Each of a scanner's two loading bays needs a cover that shows what is inside. The bays are mirror images, and one part should serve both. X runs from the machine's centre, Y rearward from the hinge axis.

- Hinge pins of 2 mm sit in the deck at both ends, between faces at X 25 and X 162.7. Behind the axis there is 5.5 mm of room.
- Ahead of Y −4.5 the recess widens to X 172.
- Upright rails have their rear faces at Y −75.5 and sway slightly.
- A rib at X 164 to 172, about Y −19, supports the closed cover 2.5 mm below the axis.
- A catch holds the raised cover by a stud in its inner edge, 26 mm from the axis. The stud's shank is 2 × 6 mm.
- It opens by 122°, by hand or pushed by a rising stack.
- Two pins of 2 × 5 mm sit in the cover at X 34 and X 146, Y −19.5. They end flush with both faces, so that a rising stack doesn't catch on them.
- 240 a year.

To serve both bays, the part must work either way up. So it is a flat plate with hinge and stud holes at mid-thickness, and turning it over makes the other hand.

Clear acrylic, 5 mm thick, is laser cut to 145.5 × 77 mm. The thickness puts its underside 2.5 mm below the axis, right on the rib. A 2.1 mm hole drilled into the edge leaves 1.45 mm on each side, which is thin, so these holes are made in a jig and the pins are glued.

The front edge, at Y −73.5, stays 2 mm clear of the rails. The outer edge reaches X 171 to lie on the rib, but steps back to X 162.5 near the hinge, where the deck closes in. Behind the axis it extends 3.5 mm. That corner swings at √(3.5² + 2.5²) = 4.3 mm, inside the 5.5 mm of room.

Hinge holes are 10 mm deep and the stud's 7 mm. Two through holes of 2.1 mm take the flush pins, which are glued too. The two of 3 mm hold nothing, and can be left out.

CAD program (FreeCAD, mm):

```python
"""Lid. A clear lid over one bay; turned over, it serves the other."""

import FreeCAD as App
import Part
from FreeCAD import Vector

RIM_X = 172
LID_FROM = 25.5
LID_TO = 162.5
LID_FRONT = -26
LID_T = 5
LID_HINGE_Y = 47.5
LID_PINS = [(x, 28) for x in (34, 146)]  # they end flush, so that a rising stack lifts the lid without catching
LID_STUD_R = 26
PX = Vector(1, 0, 0)
NX = Vector(-1, 0, 0)
NZ = Vector(0, 0, -1)


def prism(limits, corners):
    """An outline extruded between two limits on z; corners are (x, y), or (x, y, radius) where one is rounded."""
    low, high = sorted(limits)
    points = [Vector(c[0], c[1], low) for c in corners]
    solid = Part.Face(Part.makePolygon(points + points[:1])).extrude(Vector(0, 0, high - low))
    for x, y, radius in (c for c in corners if len(c) == 3):
        middle = Vector(x, y, (low + high) / 2)
        solid = solid.makeFillet(radius, [e for e in solid.Edges if e.CenterOfMass.distanceToPoint(middle) < 1e-4])
    return solid


def drilled(shape, points, way, d, depth, blind=False):
    """Holes from points along way."""
    tools = []
    for p in points:
        start = Vector(*p)
        tools.append(Part.makeCylinder(d / 2, depth, start, way))
        if blind:
            tools.append(Part.makeCone(d / 2, 0, 0.3 * d, start + way * depth, way))
    return shape.cut(tools)


lid = prism((-LID_T / 2, LID_T / 2), [(LID_FROM, 3.5), (LID_FROM, LID_FRONT - LID_HINGE_Y, 2), (RIM_X - 1, LID_FRONT - LID_HINGE_Y, 2), (RIM_X - 1, -11, 4),
                                      (LID_TO, -11, 1), (LID_TO, 3.5)])
lid = drilled(lid, [(LID_FROM, 0, 0)], PX, 2.1, 10, blind=True)
lid = drilled(lid, [(LID_TO, 0, 0)], NX, 2.1, 10, blind=True)
lid = drilled(lid, [(LID_FROM, -LID_STUD_R, 0)], PX, 2.1, 7, blind=True)
lid = drilled(lid, [(x, y - LID_HINGE_Y, LID_T / 2) for x, y in LID_PINS], NZ, 2.1, LID_T)
lid = drilled(lid, [(x, 2 - LID_HINGE_Y, LID_T / 2) for x, _ in LID_PINS], NZ, 3, LID_T)

result = lid.removeSplitter()
Part.show(result)
```
